A Wi-Fi video board weighing 2.2 g has to be held to the floor of a small quadcopter's belly without screws. It is held at two places with the same piece, so the need is 200,000 a year.

Measured from the board's front edge, in mm:
- The board is 16 wide and 24 long.
- On its underside a cable socket covers 0 to 3 and a metal shield covers 8.2 to 19.2. Both stand 1.2 down.
- The belly has cooling slots from 7.9 to 19.5, which must stay open.
- The shield gets warm and must not touch the belly.
- The board is 0.8 thick, and a battery drawer passes 3.1 above the belly's inner face.

The board must stay put in a drop from 0.3 m.

Double-sided adhesive foam holds the board, sets its height and softens a landing in one piece. It is die cut from strip, which suits a plain outline.

The free places are the 5.2 mm between the socket and the shield, and the 4.8 mm behind the shield. A length of 4 fits both, so one piece serves both ends and covers no slot. The width of 14 stays inside the 16 mm board, and the corners are rounded by 1.

At 1.5 thick the pad holds the 1.2 mm shield 0.3 off the belly. More thickness would come out of the air gap between the board and the drawer above it.

The model, in build123d:

```python
"""Foam pad."""

import functools
from build123d import *

PAD_WIDTH = 14
PAD_LENGTH = 4
PAD_THICK = 1.5
PAD_CORNER = 1


@functools.cache
def make_foam_pad():
    """Double-sided foam tape under each end of the video board."""
    with BuildPart() as pad:
        with BuildSketch():
            RectangleRounded(PAD_WIDTH, PAD_LENGTH, PAD_CORNER)
        extrude(amount=PAD_THICK)
    return pad.part


result = make_foam_pad()
```
